- Floor and frame of a hydraulic valve box on a field machine's deck.
- Datum: the face that the valve blocks stand on is z = 0; x and y from the box's middle, y forward.
- Below: four rubber pads with M8 bolts at x = ±205, y = −5 and 105.
- Two valve blocks, about 5 kg each, held from below by M8 bolts at x = ±72 and ±128, y = −39.
- Above them hangs an oil tank, 20 kg when full. Its M8 threads are at y = −35 and 91, z = 177; their faces stand at x = ±233.4.
- A sheet cover slips over everything, 497 mm wide and 267 mm deep inside. M8 screws hold it at each side, at y = 23 and 53, z = 123.
- Hoses leave at the back; the valves are serviced from the front.
- Jolts of 3 g, rain.
- 60 a year.

The tank hangs above the valves, and front and back must stay open. A folded U answers both: a floor for the valves and two sides for the tank. It is laser-cut from 3 mm S235 and bent twice, with all its holes cut in the flat.

The sides stand 472.8 mm apart outside, so their inner faces meet the tank's bosses. That leaves 12 mm to the cover on each side, room for the threaded bosses that its screws need. They rise to z = 207, 30 mm above the tank's bolts. The floor is 258 mm deep and stays inside the cover.

The bolted tank ties the sides together, so that they share a sideways jolt, but both can still lean the same way. At 3 g each takes some 300 N at z = 177. Even if the tank's bolts act as hinges, that bends it with 53 N m at the floor, about 137 MPa. S235 yields at 235 MPa, so the sides hold.

The pads lie about 30 mm inside the sides. In an upright jolt of 3 g the tank puts some 300 N into each side, which bends the floor with 9 N m, about 23 MPa. All holes are 9 mm, for M8 with some play.

The model, in CadQuery:

```python
"""Box base."""

import cadquery as cq

SIDES = (1, -1)
DECK_Z = 960
BOX = (500, 270, 414)
BOX_Y = 5
BOX_FLOOR = DECK_Z + 13
BOX_STAND = 236.4
BOX_MOUNTS = [(s * 205, y) for s in SIDES for y in (0, 110)]
COVER_SCREWS, TANK_SCREWS = [(28, 1096), (58, 1096)], [(-30, 1150), (96, 1150)]
VALVES_X = (-100, 100)
SUBPLATE_Y = 6
SUBPLATE_BOLTS = [(-28, -40), (28, -40)]
SHEET, BEND = 3, 4  # thickness and inside radius


def in_box(spots):
    return [(y - BOX_Y, z - BOX_FLOOR) for y, z in spots]


def trough(width, length, z0, z1, r):
    """A block with its two long bottom edges rounded."""
    return (
        cq.Workplane("XY", origin=(0, 0, z0))
        .box(width, length, z1 - z0, centered=(True, True, False))
        .edges("|Y")
        .edges("<Z")
        .fillet(r)
    )


top = TANK_SCREWS[0][1] + 30 - BOX_FLOOR
length = BOX[1] - 2 * 6
floor_holes = [(x, y - BOX_Y) for x, y in BOX_MOUNTS] + [
    (v + x, SUBPLATE_Y + y - BOX_Y) for v in VALVES_X for x, y in SUBPLATE_BOLTS
]

part = trough(2 * BOX_STAND, length, -SHEET, top, BEND + SHEET).cut(
    trough(2 * (BOX_STAND - SHEET), length, 0, top, BEND)
)
part = part.cut(
    cq.Workplane("XY", origin=(0, 0, -SHEET)).pushPoints(floor_holes).circle(9 / 2).extrude(SHEET)
)
part = part.cut(
    cq.Workplane("YZ")
    .pushPoints(in_box(TANK_SCREWS + COVER_SCREWS))
    .circle(9 / 2)
    .extrude(BOX_STAND, both=True)
)

result = part
```
